A server's clock runs from a CR2032 cell, 20 mm in diameter and 3.2 mm thick, when the power is off. Its holder is soldered to the main board, where floor area is scarce but 40 mm of height is free, and has to let a finger and thumb change the cell without tools, while touching both of its faces; 50,000 a year.

Lying flat, the cell would cover a 20 mm circle of the board. Standing on edge it needs a holder only 28 x 6.4 mm, so I choose an upright one, bought as a standard part with a polyamide body and two spring contacts.

The pocket is 20.2 mm in diameter and 3.4 mm wide, with 1.5 mm walls on both faces. A width of 3.2 mm, the cell's own thickness, would leave a full cell no side clearance, and it could jam. The pocket's floor is 2 mm above the board. The two arms rise to 15 mm, past the cell's widest point, where the mouth has narrowed to 19.3 mm. The cell therefore snaps in and can't fall out.

Between the arms the body drops to 7 mm. That bares the cell's faces for finger and thumb, and the top 7 mm of the cell stands clear of the arms. The contacts, 4 mm wide, rise in this gap, one against each face. They are drawn as a full cell holds them, 0.1 mm inside the pocket's walls. Free, these springs stand closer together, so they give when the cell goes in and press on it in spite of its clearance.

The model, in CadQuery:

```python
"""Cell holder."""

import cadquery as cq

CELL_Z = 12

outline = [(-14, 0), (14, 0), (14, 8), (11.5, 15), (8, 15), (6, 7), (-6, 7), (-8, 15), (-11.5, 15), (-14, 8)]
profile = cq.Sketch().polygon(outline + outline[:1]).vertices().fillet(1)
body = cq.Workplane("XZ").placeSketch(profile).extrude(3.2, both=True)

# its two contacts, 3.2 apart to touch the cell's faces
contacts = cq.Workplane("XY", origin=(0, 0, 7)).pushPoints([(0, 1.8), (0, -1.8)]).rect(4, 0.4).extrude(CELL_Z + 2 - 7)

# 3.4 wide, 0.2 more than the cell
pocket = cq.Workplane("XZ").center(0, CELL_Z + 0.1).circle(20.2 / 2).extrude(1.7, both=True)

result = body.cut(pocket).union(contacts)
```
